This shaft carries the turning disc of a training manipulator, and with it the whole column and arm. Heights count from the disc's underside, downwards negative.
- Disc: 9.53 thick, with a 20 mm centring bore, six countersunk M5 holes on a 62 mm circle starting at 30 degrees, and a 4 mm dowel hole 31 mm out at 0 degrees.
- Two angular-contact bearings, 25 x 52 x 15, sit back to back from -11.47 to -41.47. Their inner rings must be drawn together to preload them.
- A stationary cap with a 45 mm bore covers the bearings; its top is at -7.47. Four M6 cap screws on a 92 mm circle hold it, and are driven after the shaft is in; their heads, 10 across, rise to -1.47. Below the bearings the way is 45 mm wide, and the table top lies at -54.47.
- Someone may push with 100 N on top of the column: 68 N m at the bearings.
- Position must not shift when the disc is taken off and refitted. 100 a year.

I turn it in one piece from C45: flange, shoulder, bearing seat and thread. The 25 mm seat has a section modulus of 1,534 mm³, so 68 N m gives 44 MPa.

The flange is 76 across and 6 thick, which leaves 1.5 mm over the cap and 3 mm to the heads of its screws. It is tapped right through for the six M5 screws. A 19.98 mm pilot, 4.5 high, centres the disc, and one 4 mm dowel hole fixes its angle.

Below the flange a 32 mm shoulder passes through the cap's bore and meets the upper inner ring. At the other end M25 x 1.5 takes a locknut that pulls both rings against the shoulder. A groove, 22.6 across, ends the thread and reaches 2 mm up inside the lower ring, so the nut closes on the ring and not on a thread run-out. The shaft ends 2 mm above the table.

The seat is ground last, 0.01 over size, for a light press fit. Its corner at the shoulder has a 0.6 mm radius, because no wheel can grind a sharp one. That stays clear of the bearing ring's 1 mm corner, so the ring still seats on the shoulder.

The part in FreeCAD (millimetres):

```python
"""Spindle."""

import FreeCAD as App
import Part
from FreeCAD import Vector
from math import cos, radians, sin

LEAD_IN = 0.5
BEARING_PRESS = 0.01
DOWEL_D = 4
DISC_T = 9.53
SLEW_BEARING = (25, 52, 15)
SLEW_TOP = -21
SLEW_BOTTOM = SLEW_TOP - 2 * SLEW_BEARING[2]
FLANGE_D, FLANGE_T, FLANGE_PCD, PILOT_D, PILOT_H, SHOULDER_D, SPINDLE_THREAD = 76, 6, 62, 20, 4.5, 32, 11


def polar(radius, angle):
    return (radius * cos(radians(angle)), radius * sin(radians(angle)))


def bolt_circle(diameter, count, start):
    return [polar(diameter / 2, start + 360 * k / count) for k in range(count)]


def hole(point, d, depth, lead_in=0):
    x, y = point
    tool = Part.makeCylinder(d / 2, depth, Vector(x, y, -depth))
    if lead_in:
        tool = tool.fuse(Part.makeCone(d / 2, d / 2 + lead_in, lead_in, Vector(x, y, -lead_in)))
    return tool


def turned(outside, inside=()):
    """Both profiles are (radius, height), from the bottom up."""
    inside = inside or [(0, outside[0][1]), (0, outside[-1][1])]
    points = [Vector(r, 0, z) for r, z in [*outside, *inside[::-1]]]
    section = Part.Face(Part.makePolygon(points + points[:1]))
    return section.revolve(Vector(0, 0, 0), Vector(0, 0, 1), 360)


def shaft(d, z0, z1, edge=LEAD_IN):
    return [(d / 2 - edge, z0), (d / 2, z0 + edge), (d / 2, z1 - edge), (d / 2 - edge, z1)]


FLANGE_SCREWS = bolt_circle(FLANGE_PCD, 6, 30)
FLANGE_DOWEL = (FLANGE_PCD / 2, 0)
SPINDLE_SHOULDER, SPINDLE_SEAT_END = SLEW_TOP + DISC_T, SLEW_BOTTOM + DISC_T
SPINDLE_END, SPINDLE_RELIEF = SPINDLE_SEAT_END - SPINDLE_THREAD, (SPINDLE_SEAT_END - 0.65, SPINDLE_SEAT_END + 2, 22.6)
SPINDLE_SEAT = SLEW_BEARING[0] + BEARING_PRESS
SEAT_CORNER = 0.6  # the grinding wheel's radius, inside the bearing ring's 1 mm corner
SPINDLE_OUTSIDE = (shaft(SLEW_BEARING[0], SPINDLE_END, 0, 1.2)[:2] + [(SLEW_BEARING[0] / 2, SPINDLE_RELIEF[0] + 1), (SPINDLE_SEAT / 2, SPINDLE_RELIEF[0] + 1.5)]
                   + [(SPINDLE_SEAT / 2, SPINDLE_SHOULDER), (SHOULDER_D / 2, SPINDLE_SHOULDER), (SHOULDER_D / 2, -FLANGE_T)]
                   + shaft(FLANGE_D, -FLANGE_T, 0) + [(PILOT_D / 2 - 0.01, 0)] + shaft(PILOT_D - 0.02, 0, PILOT_H)[2:])


def make_spindle():
    """M25 x 1.5 for a KMK 5 locknut."""
    spindle = turned(SPINDLE_OUTSIDE)
    shoulder = [e for e in spindle.Edges
                if isinstance(e.Curve, Part.Circle)
                and abs(e.Curve.Center.z - SPINDLE_SHOULDER) < 0.01
                and abs(e.Curve.Radius - SPINDLE_SEAT / 2) < 0.001]
    spindle = spindle.makeFillet(SEAT_CORNER, shoulder)
    z0, z1, d = SPINDLE_RELIEF
    spindle = spindle.cut(turned([(SHOULDER_D / 2, z0), (SHOULDER_D / 2, z1)], [(d / 2, z0), (d / 2, z1)]))
    for point in FLANGE_SCREWS:
        spindle = spindle.cut(hole(point, 5, FLANGE_T))
    return spindle.cut(hole(FLANGE_DOWEL, DOWEL_D, FLANGE_T, 0.3))


result = make_spindle()
Part.show(result)
```
